Two posts side by side form the front column of a four-tray serving robot; this is one of them. Heights count from its lower end. A steel plate holds its rear face with four M5 screws, 20 mm apart across and at 10 and 36 mm. Tray rails bolt to the same face between 139 and 760 mm, at heights that dealers may change, and tie it to the rear posts. The head's brackets need M5 fixings at 856 and 911 mm behind, and at 892 and 921 mm on the outer side. There is 30 mm of depth in the column, and the head's face starts 940 mm up. Each post carries 196 N of dishes. A slap on the stop button adds 125 N forward, 282 mm above the highest rail screw. Quantity: 3,000 a year.

Fixings that may sit at any height call for a slotted profile. Tapped tube would need new holes for every tray setting. I take a stock 20 x 40 mm extrusion in 6063-T6 with 6 mm slots for M5 T-nuts, and saw it to length with no other work.

The wide face has two slots 20 mm apart, which match the foot plate's screws. Both narrow sides have one too, so the same bar serves left and right and takes the side fixings.

The 20 mm depth fits the 30 mm available. Bending is worst above the top rail: 125 N x 282 mm = 35 N·m. Less its slots and hollows the section has a modulus of about 1.3 cm³ in that direction, which gives 27 MPa.

It is 931 mm long: 10 mm beyond the highest screw, and 9 mm below the head's face.

The model, in OpenSCAD:

```openscad
// Front upright.

$fn = 96;

SIDES = [1, -1];
UPRIGHT = [40, 20];
UPRIGHT_Z = 264;
UPRIGHT_TOP = 1195;
T_SLOT = [6.2, 1.8, 11, 6.5];  // mouth, lip, width, depth

// The points, then their mirror images across x = 0 in reverse order.
function mirrored(points) = concat(
    points,
    [for (i = [len(points) - 1 : -1 : 0]) if (points[i][0] != 0) [-points[i][0], points[i][1]]]
);

module slot() {
    mouth = T_SLOT[0];
    lip = T_SLOT[1];
    width = T_SLOT[2];
    depth = T_SLOT[3];
    polygon(mirrored([
        [mouth / 2, 11], [mouth / 2, 10 - lip], [width / 2, 10 - lip],
        [width / 2, 6.7], [2.3, 10 - depth]
    ]));
}

module upright_section() {
    radius = 1.5;
    difference() {
        offset(r = radius)
            square([UPRIGHT[0] - 2 * radius, UPRIGHT[1] - 2 * radius], center = true);
        for (s = SIDES)
            translate([s * 10, 0]) {
                for (a = [0, 180, -90 * s])
                    rotate(a) slot();
                circle(r = 2.1);
            }
        polygon(mirrored([
            [2.7, 8.2], [2.7, 5.9], [6.3, 2.3],
            [6.3, -2.3], [2.7, -5.9], [2.7, -8.2]
        ]));
    }
}

linear_extrude(height = UPRIGHT_TOP - UPRIGHT_Z)
    upright_section();
```
